Design the plate that carries both the shoulder and the elbow servo of a small robot arm; 3,000 are needed a year. From the shoulder axis, the elbow axis is at x = 76 mm, and an M3 tie pillar to the opposite plate is at x = 38. Each servo body is 22.8 x 12.2 mm and goes through the plate. Its ears have M2 holes 27.8 mm apart, and its output is 5.3 mm off the middle of the body, along its length. Either servo can put 0.18 N m into the plate. The arm swings 90° forwards and back over a turntable 40 mm below the shoulder axis, and every gram loads the shoulder servo.

Both outputs are off-centre, so I turn the servos end for end, with their bodies lying between the axes. Facing outwards they would need a plate 21 mm longer.

The material is 3 mm acrylic, laser cut, with 23.1 x 12.5 mm windows that give the servos 0.3 mm of play. The outer ear holes lie 8.6 mm beyond each axis. The plate's round ends, 10.5 mm in radius, are therefore centred 2.5 mm beyond the axes, which leaves 3.3 mm of material past each hole instead of 0.8. The ends sweep only 13 mm from the axis, well above the turntable.

To save weight the sides curve in from 21 mm to a 14 mm waist at the pillar hole. The weakest section is at the inner end of a window, with 1.7 mm left on each side. Its modulus is about 67 mm³, so 180 N mm gives 2.7 MPa.

CAD program (FreeCAD, mm):

```python
"""Right upper arm."""

import FreeCAD as App
import Part
from FreeCAD import Vector

T = 3
M3_HOLE = 3.2
M2_HOLE = 2.2
UPPER_L = 76
UPPER_W = 21
UPPER_WAIST = 14
UPPER_OVERHANG = 2.5
SERVO_L = 22.8
SERVO_AXIS = 6.1
EAR_PITCH = 27.8
SERVO_WINDOW_L, SERVO_WINDOW_W = 23.1, 12.5
SERVO_MID = SERVO_AXIS - SERVO_L / 2
EAR_XS = (SERVO_MID - EAR_PITCH / 2, SERVO_MID + EAR_PITCH / 2)
SIDES = (-1, 1)


def servo_window():
    """Window and ear holes of a servo whose output is at the origin."""
    corner = Vector(SERVO_MID - SERVO_WINDOW_L / 2, -SERVO_WINDOW_W / 2, 0)
    window = Part.makeBox(SERVO_WINDOW_L, SERVO_WINDOW_W, T, corner)
    ears = [Part.makeCylinder(M2_HOLE / 2, T, Vector(x, 0, 0)) for x in EAR_XS]
    return Part.makeCompound([window] + ears)


def waisted(x0, x1, width, waist):
    """Two round ends, centred at x0 and x1, joined by tangent hollow arcs."""
    r, half, mid = width / 2, (x1 - x0) / 2, (x0 + x1) / 2
    step = r - waist / 2
    between = (half**2 + step**2) / (2 * step)  # from an end's centre to a hollow's
    dx, dy = r * half / between, r * (between - step) / between
    bottom, top = [
        Part.Arc(
            Vector(x0 + dx, s * dy, 0), Vector(mid, s * waist / 2, 0), Vector(x1 - dx, s * dy, 0)
        ).toShape()
        for s in SIDES
    ]
    left = Part.Arc(Vector(x0 + dx, dy, 0), Vector(x0 - r, 0, 0), Vector(x0 + dx, -dy, 0)).toShape()
    right = Part.Arc(Vector(x1 - dx, dy, 0), Vector(x1 + r, 0, 0), Vector(x1 - dx, -dy, 0)).toShape()
    return Part.Face(Part.Wire([left, bottom, right, top]))


def upper_arm():
    link = waisted(-UPPER_OVERHANG, UPPER_L + UPPER_OVERHANG, UPPER_W, UPPER_WAIST)
    arm = link.extrude(Vector(0, 0, T))
    return arm.cut(Part.makeCylinder(M3_HOLE / 2, T, Vector(UPPER_L / 2, 0, 0)))


arm = upper_arm()
arm = arm.cut(servo_window().rotated(Vector(0, 0, 0), Vector(0, 0, 1), 180))
arm = arm.cut(servo_window().translated(Vector(UPPER_L, 0, 0)))

result = arm
Part.show(result)
```
